The frame of a small two-jaw air gripper holds an 8 bar cylinder with two rocking levers above it, and 2,000 are needed a year. From the centre of its base, z up: a piston of 16 mm bore size strokes 4.65 mm above a 17 mm plug that ends at z = 7; its 6 mm rod runs in an 8 × 4 mm bush at z = 24.35; levers with 8.7 mm wide hubs rock on 3.97 mm sleeves at x = ±10, z = 37, with up to 160 N each; and two guide halves sit at z = 42.5 on 2 mm dowels at x = ±13.5, y = ±6.3, which M2.5 × 0.35 cross screws through the sleeves must be able to draw together elastically by 0.15 mm. It also takes the guide halves' M2.5 screws at x = 0, y = ±8.6, M4 screws 24 mm apart at z = 24.5 front and rear, on a 16 × 12 mm pattern at both sides and at (12, 7) and (-12, -7) in the base, M5 air fittings and 4 mm round switches, within 26 mm from front to rear.

Switch grooves run the full height, so an extruded 6061-T6 profile of 33.6 × 23.6 mm brings them for nothing. It is sawn, machined, honed and hard anodised. The levers need a 9 mm slot through the top from z = 31, so the cylinder is bored from the base, with a shoulder and a circlip groove for the plug. The slot leaves two walls 7.3 mm thick. A slit 2 mm high and 3.8 mm deep outside each one leaves a 3.5 mm neck, where the wall bends when the cross screws pull. The screw heads sit in pockets that open into the front slit. Sleeve seats are reamed in both walls, so the levers' load never reaches the screws. In front of the bore only 3.8 mm of wall remains, too little for M5, so both ports enter from the right, with 1.5 mm passages into the bore.

The part in CadQuery (millimetres):

```python
"""Body."""

import math
import cadquery as cq

PITCH = {2: 0.4, 2.5: 0.45, 3: 0.5, 4: 0.7, 5: 0.8}
DRILL_POINT = 140
TAP_LEAD, TAP_ROOM = 2, 1.5  # pitches that a tap goes past the full thread, and the drill past the tap
LEAD = 0.3  # lead-in chamfer
EDGE = 0.2  # broken edge
BODY_X, BODY_Y, BODY_Z = 33.6, 23.6, 42.5
BODY_R = 0.5  # corners of the profile
SWITCH_D, SWITCH_THROAT = 4.2, 3  # C-slot for 4 mm round magnetic switches, which lie under the face
SWITCH_X, SWITCH_Y = 6, 9.65
SWITCH_LIP_R = 0.5
SIDE_GROOVE_W = 5.8
SIDE_GROOVE_DEPTH = 3.5  # the left through hole grazes its floor
SLOT_W, SLOT_Z = 9, 31  # room for the levers, open at both ends
SLIT_Z, SLIT_H, SLIT_DEPTH = 32, 2, 3.8  # leaves each upper wall a neck to bend at
MOUNT_M, MOUNT_SINK = 4, 4.5
FRONT_X, FRONT_Z = 12, 24.5
FRONT_SEAT_D, FRONT_SEAT_DEPTH = 6, 2.5  # for 6 mm centring sleeves
FRONT_THREAD = 4.5  # full thread under each seat
SIDE_Y, SIDE_Z = 8, (17.5, 29.5)
SIDE_THREAD = 4.5  # full thread
BASE_X, BASE_Y, BASE_THREAD = 12, 7, 7  # two holes on a diagonal
PORT_M, PORT_Z = 5, (8, 19)  # M5 air ports to ISO 16030 in the right side: the lower opens, the upper closes
PORT_SEAT_D, PORT_SEAT_DEPTH, PORT_SINK = 9, 0.2, 5.4  # flat seat for the fitting's washer
PORT_THREAD = 4.5  # full thread, for studs up to 4 long
PASSAGE_D, PASSAGE_Z = 1.5, (8, 20.2)  # the upper one stays clear of the wear ring
BORE, STROKE = 16, 4.65
PLUG_SEAT_D = 17  # its mouth is the centring recess of the base
SEAL_LEAD = 30  # angle of the cones that a seal passes
RELIEF_D, RELIEF_Z = 16.4, 8.9  # the piston's seal goes in clear of the lower passage's edge
CIRCLIP_Z, CIRCLIP_T, CIRCLIP_GROOVE_D, CIRCLIP_GROOVE_W = 1.5, 1, 17.8, 1.1  # DIN 472 17 x 1
PLUG_H = 4.5
PLUG_PLAY = 0.15  # to its shoulder, so that the circlip always snaps in
BUMPER_T = 1.5
RECESS_DEPTH = 0.8
PISTON_H = 8
GLAND_D = 9.5
GLAND_W = 2.6
GLAND_LIP_D, GLAND_LIP_T = 8.5, 0.7  # the seal snaps in behind this lip, and is hooked out over it
BUSH_D, BUSH_L = 8, 4  # sold oversize, s7, for an H7 seat
ROD_HOLE = 7  # leaves the bush a shoulder, and a drift a face to drive it out by
FORK_ROOM_D, FORK_ROOM_Z = 8.4, 29.2
PIVOT_X, PIVOT_Z = 10, 37
PIVOT_HEAD_H = SLIT_DEPTH  # its seat lies level with the back of the slit
PIVOT_POCKET_W = 6.6
PIVOT_M = 2.5
PIVOT_HOLE, PIVOT_HOLE_DEPTH = 4, 19.2  # from the front, on into the rear wall
GUIDE_SCREW_M = 2.5
GUIDE_SCREW_Y = 8.6
GUIDE_SCREW_THREAD = 5
DOWEL_D = 2
DOWEL_X = 13.5
DOWEL_Y = 6.3
DOWEL_IN_BODY = 3.5
DOWEL_DRILL_D = 1.7
DOWEL_DRILL_PAST = 0.6
PLUG_Z = CIRCLIP_Z + CIRCLIP_T
PLUG_TOP = PLUG_Z + PLUG_H
SHOULDER_Z = PLUG_TOP + PLUG_PLAY
BUMPER_PROUD = BUMPER_T - RECESS_DEPTH
PISTON_Z = PLUG_TOP + BUMPER_PROUD
BORE_TOP = PISTON_Z + PISTON_H + BUMPER_PROUD + STROKE
GLAND_Z = BORE_TOP + GLAND_LIP_T
BUSH_Z = GLAND_Z + GLAND_W
PIVOT_SEAT_Y = PIVOT_HEAD_H - BODY_Y / 2
LEAD_CONE = LEAD / math.tan(math.radians(SEAL_LEAD))
EDGE_CONE = EDGE / math.tan(math.radians(SEAL_LEAD))
SIDES = (1, -1)
BASE_HOLES = [(s * BASE_X, s * BASE_Y) for s in SIDES]


def point_length(d):
    return d / 2 / math.tan(math.radians(DRILL_POINT / 2))


def tap_depth(m, full):
    return full + TAP_LEAD * PITCH[m]


def drill_depth(m, full):
    return tap_depth(m, full) + TAP_ROOM * PITCH[m]


def turned(outline):
    """A solid about z from the (radius, z) corners of its half section."""
    return cq.Workplane("XZ").polyline(outline).close().revolve(360, (0, 0, 0), (0, 1, 0))


def drilled(d, depth, sink):
    """A countersunk blind hole with its drill point, from z = 0 downward."""
    return turned([(0, 0), (sink / 2, 0), (d / 2, (d - sink) / 2), (d / 2, -depth), (0, -depth - point_length(d))])


def dowel_seat(d, depth):
    """A countersunk hole reamed to depth, and the drill's hole beyond it, from z = 0 downward."""
    core, floor = DOWEL_DRILL_D / 2, -depth - DOWEL_DRILL_PAST
    return turned([(0, 0), (d / 2 + LEAD, 0), (d / 2, -LEAD), (d / 2, -depth), (core, -depth), (core, floor), (0, floor - point_length(DOWEL_DRILL_D))])


def tapped(m, full, sink, flat=False):
    """A countersunk hole with that length of full thread, the tap's lead and the drill's hole beyond it, from z = 0 downward."""
    core, thread, depth = m - PITCH[m], tap_depth(m, full), drill_depth(m, full)
    return turned([(0, 0), (sink / 2, 0), (m / 2, (m - sink) / 2), (m / 2, -thread), (core / 2, -thread),
                   (core / 2, -depth), (0, -depth - (0 if flat else point_length(core)))])


def cylinder_tool(d, height):
    """A cylinder from z = 0 upward, or downward if the height is negative."""
    return cq.Workplane("XY").circle(d / 2).extrude(height)


def face(at, outward):
    """A place on a face, with z pointing out of the metal."""
    return cq.Plane(origin=at, normal=outward).location


def placed(tool, places):
    """Copies of a tool, one at each place."""
    return cq.Workplane("XY").newObject([tool.val().moved(place) for place in places])


def body_section():
    """The extruded profile."""
    return (
        cq.Workplane("XY")
        .rect(BODY_X, BODY_Y)
        .extrude(BODY_Z)
        .cut(cq.Workplane("XY").center(-BODY_X / 2, 0).rect(2 * SIDE_GROOVE_DEPTH, SIDE_GROOVE_W).extrude(BODY_Z))
        .edges("|Z")
        .fillet(BODY_R)
        .cut(cq.Workplane("XY").rarray(2 * SWITCH_X, 2 * SWITCH_Y, 2, 2).circle(SWITCH_D / 2).extrude(BODY_Z))
        .cut(cq.Workplane("XY").rarray(2 * SWITCH_X, BODY_Y, 2, 2).rect(SWITCH_THROAT, BODY_Y - 2 * SWITCH_Y).extrude(BODY_Z))
        .edges("|Z")
        .filter(lambda e: abs(e.Center().y) > BODY_Y / 2 - EDGE and abs(e.Center().x) < 2 * SWITCH_X)
        .fillet(SWITCH_LIP_R)
    )


seat, bore, bush, gland, hole = PLUG_SEAT_D / 2, BORE / 2, BUSH_D / 2, GLAND_D / 2, ROD_HOLE / 2
groove, groove_top, lip = CIRCLIP_GROOVE_D / 2, CIRCLIP_Z + CIRCLIP_GROOVE_W, GLAND_LIP_D / 2
cylinder = turned([
    (0, 0), (seat + LEAD, 0), (seat, LEAD_CONE),
    (seat, CIRCLIP_Z), (groove, CIRCLIP_Z), (groove, groove_top), (seat + EDGE, groove_top), (seat, groove_top + EDGE_CONE),
    (seat, SHOULDER_Z), (RELIEF_D / 2, SHOULDER_Z), (RELIEF_D / 2, RELIEF_Z), (bore, RELIEF_Z + EDGE_CONE),
    (bore, BORE_TOP), (lip + EDGE, BORE_TOP), (lip, BORE_TOP + EDGE_CONE), (lip, GLAND_Z), (gland, GLAND_Z), (gland, BUSH_Z),
    (bush + EDGE, BUSH_Z), (bush, BUSH_Z + EDGE_CONE), (bush, BUSH_Z + BUSH_L), (hole, BUSH_Z + BUSH_L),
    (hole, FORK_ROOM_Z - LEAD), (hole + LEAD, FORK_ROOM_Z), (FORK_ROOM_D / 2, FORK_ROOM_Z),
    (FORK_ROOM_D / 2, SLOT_Z), (0, SLOT_Z)])
front_hole = tapped(MOUNT_M, FRONT_THREAD, MOUNT_SINK)
side_hole = tapped(MOUNT_M, SIDE_THREAD, MOUNT_SINK)
base_hole = tapped(MOUNT_M, BASE_THREAD, MOUNT_SINK)
port = tapped(PORT_M, PORT_THREAD, PORT_SINK, flat=True)
guide_screw_hole = tapped(GUIDE_SCREW_M, GUIDE_SCREW_THREAD, GUIDE_SCREW_M + 2 * EDGE)
dowel_hole = dowel_seat(DOWEL_D, DOWEL_IN_BODY)
pivot_hole = drilled(PIVOT_HOLE, PIVOT_HOLE_DEPTH - PIVOT_HEAD_H, PIVOT_HOLE + 2 * LEAD)

slot = cq.Workplane("XY", origin=(0, 0, SLOT_Z)).rect(BODY_X, SLOT_W).extrude(BODY_Z)
slits = (
    cq.Workplane("XY", origin=(0, 0, SLIT_Z))
    .pushPoints([(0, s * BODY_Y / 2) for s in SIDES])
    .rect(BODY_X, 2 * SLIT_DEPTH)
    .extrude(SLIT_H)
)
body = body_section().cut(cylinder).cut(slot).cut(slits)

# Pivots: head pockets open into the front slit, the sleeves' seats are reamed in both walls, the rear one is tapped
pivot_pocket = (
    cq.Workplane("XZ", origin=(0, -BODY_Y / 2, 0))
    .moveTo(-PIVOT_POCKET_W / 2, SLIT_Z + SLIT_H)
    .lineTo(-PIVOT_POCKET_W / 2, PIVOT_Z)
    .threePointArc((0, PIVOT_Z + PIVOT_POCKET_W / 2), (PIVOT_POCKET_W / 2, PIVOT_Z))
    .lineTo(PIVOT_POCKET_W / 2, SLIT_Z + SLIT_H)
    .close()
    .extrude(-PIVOT_HEAD_H)
)
pivots = [face((s * PIVOT_X, PIVOT_SEAT_Y, PIVOT_Z), (0, -1, 0)) for s in SIDES]
body = (
    body.cut(placed(pivot_pocket, [cq.Location((s * PIVOT_X, 0, 0)) for s in SIDES]))
    .cut(placed(pivot_hole, pivots))
    .cut(placed(cylinder_tool(PIVOT_M, -BODY_Y), pivots))
)

# Mounting holes
fronts = [face((s * FRONT_X, t * (BODY_Y / 2 - FRONT_SEAT_DEPTH), FRONT_Z), (0, t, 0)) for s in SIDES for t in SIDES]
sides = [face((s * BODY_X / 2, t * SIDE_Y, z), (s, 0, 0)) for s in SIDES for t in SIDES for z in SIDE_Z]
body = (
    body.cut(placed(cylinder_tool(FRONT_SEAT_D, FRONT_SEAT_DEPTH), fronts))
    .cut(placed(front_hole, fronts))
    .cut(placed(cylinder_tool(MOUNT_M - PITCH[MOUNT_M], -BODY_Y / 2), fronts))
    .cut(placed(side_hole, sides))
    .cut(placed(base_hole, [face((x, y, 0), (0, 0, -1)) for x, y in BASE_HOLES]))
)

# Air ports and their passages into the bore
ports = [face((BODY_X / 2 - PORT_SEAT_DEPTH, 0, z), (1, 0, 0)) for z in PORT_Z]
passages = [face((BODY_X / 2, 0, z), (1, 0, 0)) for z in PASSAGE_Z]
body = (
    body.cut(placed(cylinder_tool(PORT_SEAT_D, PORT_SEAT_DEPTH), ports))
    .cut(placed(port, ports))
    .cut(placed(cylinder_tool(PASSAGE_D, -BODY_X / 2), passages))
)

# Seat of the guide
body = (
    body.cut(placed(guide_screw_hole, [cq.Location((0, s * GUIDE_SCREW_Y, BODY_Z)) for s in SIDES]))
    .cut(placed(dowel_hole, [cq.Location((s * DOWEL_X, t * DOWEL_Y, BODY_Z)) for s in SIDES for t in SIDES]))
)

result = body
```
